A drone's landing leg, a 45 mm tube, must be held under the belly so that it can rock slightly in rubber. The belly is zero height: the tube's axis runs level, 34 mm below it, and two rubber bushes, each 60 mm outside and 40 long, surround the tube. Above the belly a 10 mm bulkhead offers three M6 threads at 97, 115 and 133 mm from the craft's centre line. Each bolt runs in a flanged sleeve of 10 mm outside diameter that passes through the tube. The foot stands 590 mm from the centre line and pushes up with about 2.5 kN in a hard landing. Eighty a year are wanted.

The leg is a lever, so a body 140 mm long keeps the bushes apart, one at each end, with 60 mm between for the three bolts.

It is milled from 6061-T6, 68 mm square, with a 60 mm through bore. That leaves 4 mm of wall above, below and beside the bore, and 16 mm chamfers take weight off the corners.

Bolts that clamped the whole hollow block would squeeze it onto the rubber. So the 10.2 mm holes for the sleeves stop 3.5 mm short of the top face, and only a 6.6 mm hole goes on. The sleeve clamps the upper wall alone, and its flange supports the lower one.

The block tries to tip about its outer end with 2,500 x 0.4 = 1,000 N m. The bolts stand 57, 75 and 93 mm from there, so the innermost takes 1,000 x 0.093 / 0.0175 = 5.3 kN. An M6 bolt at 10 N m clamps with about 8 kN.

The model, in CadQuery:

```python
"""Skid socket. Its top lies on the belly at z = 0; y runs outward from its middle, which is 120 mm from the craft's centre line."""

import cadquery as cq

SOCKET_DROP = 34
SOCKET_Y, SOCKET_L, SOCKET_W, SOCKET_BOLT_Y, SOCKET_BORE, SOCKET_BEVEL = 120, 140, 2 * SOCKET_DROP, (97, 115, 133), 60, 16
CRUSH_HOLE = 10.2
CRUSH_SEAT = 3.5
CLEAR = {3: 3.4, 4: 4.5, 5: 5.5, 6: 6.6, 8: 9, 10: 11}


def holes(places, d, depth):
    return cq.Workplane("XY", origin=(0, 0, -SOCKET_W)).pushPoints(places).circle(d / 2).extrude(depth)


SOCKET_HOLES = [(0, y - SOCKET_Y) for y in SOCKET_BOLT_Y]
CRUSH_L = SOCKET_W - CRUSH_SEAT

socket = (
    cq.Workplane("XY", origin=(0, 0, -SOCKET_W))
    .box(SOCKET_W, SOCKET_L, SOCKET_W, centered=(True, True, False))
    .edges("|Y")
    .chamfer(SOCKET_BEVEL)
    .faces(">Y")
    .workplane(centerOption="CenterOfMass")
    .hole(SOCKET_BORE)
    .edges("%CIRCLE")
    .chamfer(1)
    .cut(holes(SOCKET_HOLES, CLEAR[6], SOCKET_W))
    .cut(holes(SOCKET_HOLES, CRUSH_HOLE, CRUSH_L))
)

result = socket
```
